- Carries two flight batteries in a well on top of a drone's plastic spray tank.
- Datum: centre of the well's floor, x across, y along.
- Four M5 threaded collars, 14 mm across, stand 2 mm above the floor at x ±50, y ±74.
- The packs lie side by side on a 6 mm foam pad, each 76 mm wide, 188 mm long and 1.95 kg. The pad has the same windows as the tray, and 12 mm holes round the screw heads.
- Two straps, 20 mm wide and 1.5 mm thick, run round both packs at y ±48 and pass underneath. They should stay in place while the packs are out.
- The well is 170 mm wide, with 8 mm radii along its floor; about 200 mm of its length is free.
- Spilt liquid and rain can get in. Mass counts, as it flies.
- 200 a year.

The packs weigh 3.9 kg and four collars hold them up, so a flat sheet is enough. I cut it by laser from 1.52 mm 6061-T6, tumble the edges because the straps bend round them, and anodise it.

It is as long as the packs, 188 mm, and 162 mm wide: 5 mm more than the packs on each side. That margin takes four strap slots, 2.5 x 22 mm, just outside the packs at y ±48. An open strap stays threaded there. Under the tray the collars leave 2 mm, and the strap needs 1.5. The width also keeps the edges clear of the radii along the well's floor.

Ten windows of 50 x 12 mm take out about 23 g and let water through. They stop short of the screws and of the strap slots, so the load paths stay whole. The screw holes are 5.5 mm.

The part in CadQuery (millimetres):

```python
"""Battery tray. Its underside, z = 0, lies on the collars, 2 mm above the well's floor."""

import cadquery as cq

SHEET = 1.52
CLEAR = {3: 3.4, 4: 4.5, 5: 5.5}
PACK = (76, 188, 63)
TRAY_SCREWS = (50, 74)
STRAP_Y = 48
STRAP_T = 1.5
TRAY_W = 162
STRAP_SLOT = (2.5, 22)


def corners(x, y):
    return [(x, y), (-x, y), (-x, -y), (x, -y)]


def tray_blank(width, hole):
    return (
        cq.Workplane("XY")
        .box(width, PACK[1], SHEET, centered=(True, True, False))
        .edges("|Z")
        .fillet(6)
        .faces(">Z")
        .workplane(origin=(0, 0, 0))
        .pushPoints(corners(*TRAY_SCREWS))
        .hole(hole)
        .rarray(PACK[0], 28, 2, 5)
        .slot2D(50, 12)
        .cutThruAll()
    )


tray = (
    tray_blank(TRAY_W, CLEAR[5])
    .pushPoints(corners(PACK[0] + STRAP_T / 2, STRAP_Y))  # they keep the open straps in place
    .rect(*STRAP_SLOT)
    .cutThruAll()
)

result = tray
```
